A plastic motor cover has to be sealed against splashes and dust where it meets an aluminium gear housing. The housing offers a flat seat about 64.8 mm across, around a raised land of 57 mm diameter that is cut flat 25 mm from its centre. When the motor is screwed down on the land, the cover's floor comes to rest 2 mm above the seat, and this part fills that gap. The motor's screws should not have to work against it. The cover's floor is as moulded, so it is not perfectly flat. 3,000 a year.

The gap is set by metal, so the seal must be soft enough to follow it without lifting the motor. Closed-cell EPDM sponge does that and soaks up no water. From 3 mm sheet it is squeezed to 2 mm, by a third, which also takes up the unevenness of the moulded floor.

The inner edge follows the land with 0.2 mm of play, flat included, so it fits at one angle only and locates itself. The outside is 64.4 mm, just within the seat. That leaves a band 3.5 mm wide, and 7 mm at the flat. A steel-rule die cuts the whole outline in one stroke.

The model, in FreeCAD:

```python
"""Cover gasket."""

import math

import FreeCAD as App
import Part
from FreeCAD import Vector

WORM_BARREL_D = 66
LAND_D = 57
LAND_FLAT = 25
GASKET_T = 3


def land_outline(play=0.0):
    """The motor's seat; its flat keeps the cover from turning."""
    r = LAND_D / 2 + play
    y = LAND_FLAT + play
    x = math.sqrt(r**2 - y**2)
    left, right = Vector(-x, y, 0), Vector(x, y, 0)
    arc = Part.Arc(left, Vector(0, -r, 0), right).toShape()
    flat = Part.LineSegment(right, left).toShape()
    return Part.Face(Part.Wire([arc, flat]))


gasket = Part.makeCylinder(WORM_BARREL_D / 2 - 0.8, GASKET_T)
gasket = gasket.cut(land_outline(0.2).extrude(Vector(0, 0, GASKET_T)))

result = gasket
Part.show(result)
```
